This short shaft turns the brush roller of a floor scrubber from a belt pulley. The roller slides off it endways for rinsing.

Datum: the inboard face of the bearing, z pointing outboard.
- Bearing 6001, 12 × 28 × 8, from z = 0 to 8. Its inner ring must not creep on the shaft.
- The housing ends at z = 9.5.
- Pulley: bore 12, from z = 10.5 to 27.5, with an M4 set screw at z = 24.5.
- The roller's end is at z = −6.5. Its socket is 16.2 mm round with two flats 12.2 apart, and 16 deep. The roller needs 2 mm of end play towards the shaft.
- Torque 1.8 N·m, 2.7 at peak, at 600 rpm.
- Water and detergent.
- 200 a year.

Everything lies on one axis, so the shaft is turned from stainless bar, and only the flats are milled.

The inboard end is a 16 mm dog with flats 12 mm apart, which slips into the socket with 0.1 mm on each side. It reaches to z = −20.5, so 14 mm engage and 2 mm are left as end play. The flats are 16 mm long, so they still fit when the roller uses up that play. Behind them 4.5 mm of full round remains as the shoulder for the inner ring.

The bearing's seat is 12.01 mm, a light press fit that keeps the ring from creeping. Beyond it the journal drops to 11.98, so the bearing passes over it freely and the pulley slides on.

A flat, 5 mm from the axis and 10 long, runs from z = 17.5 to the end at 27.5. The set screw bears on it and cannot raise a burr that would lock the pulley. At peak torque the 12 mm journal sees 8 MPa of shear.

CAD program (FreeCAD, mm):

```python
"""Drive stub."""

import FreeCAD as App
import Part
from FreeCAD import Vector

ROLLER_GAP = 3
BEARING_BORE = 12
BEARING_W = 8
CIRCLIP_GROOVE_W = 1.3
CIRCLIP_EDGE = 2.2
BEARING_INSET = CIRCLIP_EDGE + CIRCLIP_GROOVE_W
DOG_D = 16
DOG_DEPTH = 14
DOG_PLAY = 2
DRIVE_END_L = 27.5
DRIVE_FLATS = 12
DOG_L, DOG_FLAT_L = DOG_DEPTH + ROLLER_GAP + BEARING_INSET, DOG_DEPTH + DOG_PLAY
PULLEY_FLAT, PULLEY_FLAT_L = 5, 10


def turned(*points):
    """A solid of revolution about z through (radius, z) points."""
    profile = Part.makePolygon([Vector(r, 0, z) for r, z in [*points, points[0]]])
    return Part.Face(profile).revolve(Vector(0, 0, 0), Vector(0, 0, 1), 360)


def roller_stub(flats, length):
    """A journal of this length with an m5 bearing seat, behind a dog with two flats that slips into the roller's core."""
    r, seat, j = DOG_D / 2, BEARING_BORE / 2 + 0.005, BEARING_BORE / 2 - 0.01
    journal = [(seat, BEARING_W), (j, BEARING_W + 0.5), (j, length - 0.5)] if length > 2 * BEARING_W else [(seat, length - 0.5)]
    stub = turned((0, -DOG_L), (r - 1, -DOG_L), (r, 1 - DOG_L), (r, 0), (seat, 0), *journal, (j - 0.5, length), (0, length))
    for x in (flats / 2, -flats / 2 - 10):
        stub = stub.cut(Part.makeBox(10, DOG_D, DOG_FLAT_L, Vector(x, -DOG_D / 2, -DOG_L)))
    return stub


stub = roller_stub(DRIVE_FLATS, DRIVE_END_L)
stub = stub.cut(Part.makeBox(10, DOG_D, PULLEY_FLAT_L, Vector(PULLEY_FLAT, -DOG_D / 2, DRIVE_END_L - PULLEY_FLAT_L)))

result = stub
Part.show(result)
```
